- A steel ring guards the grinding wheel of a surface grinder and is raised as the wheel wears. Two of these lugs, front and back, connect it to flat hangers on the wheel head.
- Datum: the ring's axis and top edge. The ring is 326 mm outside, 3 mm thick and 70 mm high.
- The hanger's inner face is flat, 186 mm from the axis. It is 5 mm thick, with two upright slots for M10 x 20 screws, 25 mm apart. The screws stand 11 mm above the ring's edge.
- At the highest setting, the head's underside is 31 mm above that edge.
- Inside, a faceplate 305 mm across turns at 1,200 rpm.
- If the wheel breaks, a third of it (1.9 kg at 16 m/s) brings about 240 J into the ring. Strength is still to be tested.
- Wet with slurry.
- 120 a year.

The lug has to join a round ring to a flat hanger. Its outer face is flat, 186 mm from the axis, and slides on the hanger when the guard is reset. Its inner face is hollowed to the ring's 163 mm radius, so it lies close for welding.

The lower 20 mm overlap the ring and carry the weld. The upper 23 mm stand above its edge and hold two tapped M10 holes. At the highest setting that leaves 8 mm below the head. The hollow runs the full height, so the lug stays 10.5 mm clear of the spinning faceplate.

At the middle the lug is 23 mm thick. The screws reach 15 mm into it, one and a half diameters, and their tips stay inside the metal. Two screws also stop the ring from tilting.

Mild steel welds readily to the guard. Outline and hollow are milled in one set-up from a block, and the lug is painted together with the guard.

CAD program (build123d, mm):

```python
"""Guard lug, the front one. The ring's axis is the z axis; heights count from the machine's sole, so the ring's top edge is at z = 1140."""

from build123d import *

PAD_Y = 186
GUARD_Z = (1070, 1140)
GUARD_BORE = 320
GUARD_SCREWS = [(x, GUARD_Z[1] + 11) for x in (-12.5, 12.5)]
SHEET = 3
UP = (0, 0, 1)
RIGHT = (1, 0, 0)
BACK = (0, 1, 0)
CUT = Mode.SUBTRACT


def at(x, y, z, way=UP, spin=0):
    """A place whose z points along way; its x is the machine's x, or y where way lies along x."""
    return Plane((x, y, z), x_dir=BACK if way[0] else RIGHT, z_dir=way).location * Rot(0, 0, spin)


def block(x0, x1, y0, y1, z0, z1, mode=Mode.ADD):
    with Locations(((x0 + x1) / 2, (y0 + y1) / 2, (z0 + z1) / 2)):
        Box(abs(x1 - x0), abs(y1 - y0), abs(z1 - z0), mode=mode)


def boss(axis, start, end, d, *places, mode=Mode.ADD):
    """Cylinders along an axis, at places given in y, z for x; in x, z for y; in x, y for z."""
    mid = (start + end) / 2
    with Locations([{"x": at(mid, u, v, RIGHT), "y": at(u, mid, v, BACK), "z": at(u, v, mid)}[axis] for u, v in places or [(0, 0)]]):
        Cylinder(d / 2, abs(end - start), mode=mode)


def bore(axis, start, end, d, *places):
    boss(axis, start, end, d, *places, mode=CUT)


low, high = GUARD_Z[1] - 20, GUARD_Z[1] + 23
with BuildPart() as lug:
    block(-25, 25, -PAD_Y, -GUARD_BORE / 2, low, high)
    bore("z", low, high, GUARD_BORE + 2 * SHEET)
    bore("y", -PAD_Y, -GUARD_BORE / 2, 10, *GUARD_SCREWS)  # M10

result = lug.part
```
